If a robot's traverse overruns, its carriage must hit a shock absorber squarely. This piece sits under the carriage plate and takes that blow, in either direction.

Datum: underside of the carriage plate and the beam's centre line.

1. Two shock absorbers face each other along the beam. Their axes lie 57 mm from the centre line and 17 mm below the plate; their caps are 22 mm across.
2. Their extended tips are 1,610 mm apart, and the carriage must move 1,520 mm between first contacts.
3. Blow: 330 J over a 25 mm stroke.
4. The plate is aluminium, 30 mm thick.
5. Room: 37 to 77.5 mm from the centre line, and 32 mm below the plate.
6. After a blow the piece must not have shifted, as it sets the end of travel.

300 a year.

330 J over 25 mm is a mean force of 13.2 kN. Its line lies 17 mm below the plate, so it both pushes the piece along and tries to roll it.

The length follows from the stops: 1,610 − 1,520 = 90 mm. The section, 30 × 29 mm, covers the whole cap of each absorber and stays inside the room.

Screws alone would hold the push only by friction. Two 8 mm dowels take it instead: 13,200/(2·50) = 132 N/mm² in shear. They stand 10 mm into the block, which gives 6,600/(8·10) = 83 N/mm² on the aluminium. Two M8 screws, 62 mm apart, hold it against the rolling. Their heads are sunk 9 mm, so nothing hangs below the block.

It is milled from 6061 bar in two set-ups, and the dowel holes are reamed right through. A solid block needs no tooling at 300 a year.

CAD program (OpenSCAD, mm):

```openscad
/* Striker. Its ends meet the traverse's two shock absorbers; dowels take the blow.

x counts from the beam's centre line, y runs along the beam, and the carriage plate's underside lies at z = 505.
*/

$fn = 96;
eps = 0.1;

CLEARANCE = 9;  // M8, ISO 273 medium
COUNTERBORE = 14;
DOWEL_FIT = 0.02;

STRIKER_X = [46, 76];
STRIKER_Y = [-40, 50];
STRIKER_Z = 476;
CARRIAGE_Z = 505;

SCREW_SUNK = 9;
SCREW_APART = 62;
DOWEL_D = 8;
DOWEL_APART = 22;

height = CARRIAGE_Z - STRIKER_Z;
middle = [(STRIKER_X[0] + STRIKER_X[1]) / 2, (STRIKER_Y[0] + STRIKER_Y[1]) / 2];


module pair(apart) {
    for (side = [-1, 1])
        translate([middle[0], middle[1] + side * apart / 2, STRIKER_Z])
            children();
}


// Clearance hole, with its counterbore.
module clear() {
    translate([0, 0, -eps])
        cylinder(d = COUNTERBORE, h = SCREW_SUNK + eps);
    translate([0, 0, SCREW_SUNK - eps])
        cylinder(d = CLEARANCE, h = height - SCREW_SUNK + 2 * eps);
}


// Through hole for a dowel: free, as the striker slips over it.
module ream() {
    translate([0, 0, -eps])
        cylinder(d = DOWEL_D + DOWEL_FIT, h = height + 2 * eps);
}


module striker() {
    difference() {
        translate([STRIKER_X[0], STRIKER_Y[0], STRIKER_Z])
            cube([STRIKER_X[1] - STRIKER_X[0], STRIKER_Y[1] - STRIKER_Y[0], height]);
        pair(SCREW_APART) clear();
        pair(DOWEL_APART) ream();
    }
}

striker();
```
